- Plain bearing for the most heavily loaded pins of a loader's bucket linkage.
- Pin: 140 mm, hardened and ground, swinging slowly through part of a turn.
- Seat: 160 mm bore, with 88 mm of length free for the bush.
- Worst load: 1,474 kN on a single bush, where a link pulls at stall. Elsewhere two bushes share 2,400 kN.
- Grease comes from the pin. Seals keep most of the rock dust out.
- It must not creep in its seat, and must be replaceable.
- Four per machine, 240 a year.

The single bush at the link decides: 1,474,000 / (140 x 88) = 120 MPa, slow and swinging. Bronze would be squeezed out at that pressure, so the bush is 16MnCr5, case-hardened. The surface is hard against dust, and the core stays tough under the digging shocks.

It uses all 88 mm of the length, because every millimetre lowers the pressure. The outside is 160.1 mm, a 0.1 mm press fit that holds it without a screw and still lets a press push it out. The bore is 140.3 mm before pressing, which closes it a little; the 0.2 mm or so of play that remains leaves room for grease and for small errors between the eyes.

It is a plain ring with 1 mm chamfers to lead it into the seat. Turned from hollow bar, then hardened and ground, one bush fits all four places.

The part in FreeCAD (millimetres):

```python
"""Lever bush."""

import FreeCAD as App
import Part
from FreeCAD import Vector

PIN_PLAY = 0.3
BUSH_L = 88
BUSH_PRESS = 0.1
LEVER_PIN_D = 140
LEVER_BUSH_D = 160


def turned(profile):
    """A piece revolved about z from its (radius, z) profile."""
    points = [Vector(r, 0, z) for r, z in profile]
    face = Part.Face(Part.makePolygon(points + points[:1]))
    return face.revolve(Vector(0, 0, 0), Vector(0, 0, 1), 360)


outer = LEVER_BUSH_D + BUSH_PRESS
bore = LEVER_PIN_D + PIN_PLAY
length = BUSH_L
edge = 1

o, b = outer / 2, bore / 2

result = turned([(b + edge, 0), (o - edge, 0), (o, edge), (o, length - edge), (o - edge, length), (b + edge, length), (b, length - edge), (b, edge)])
Part.show(result)
```
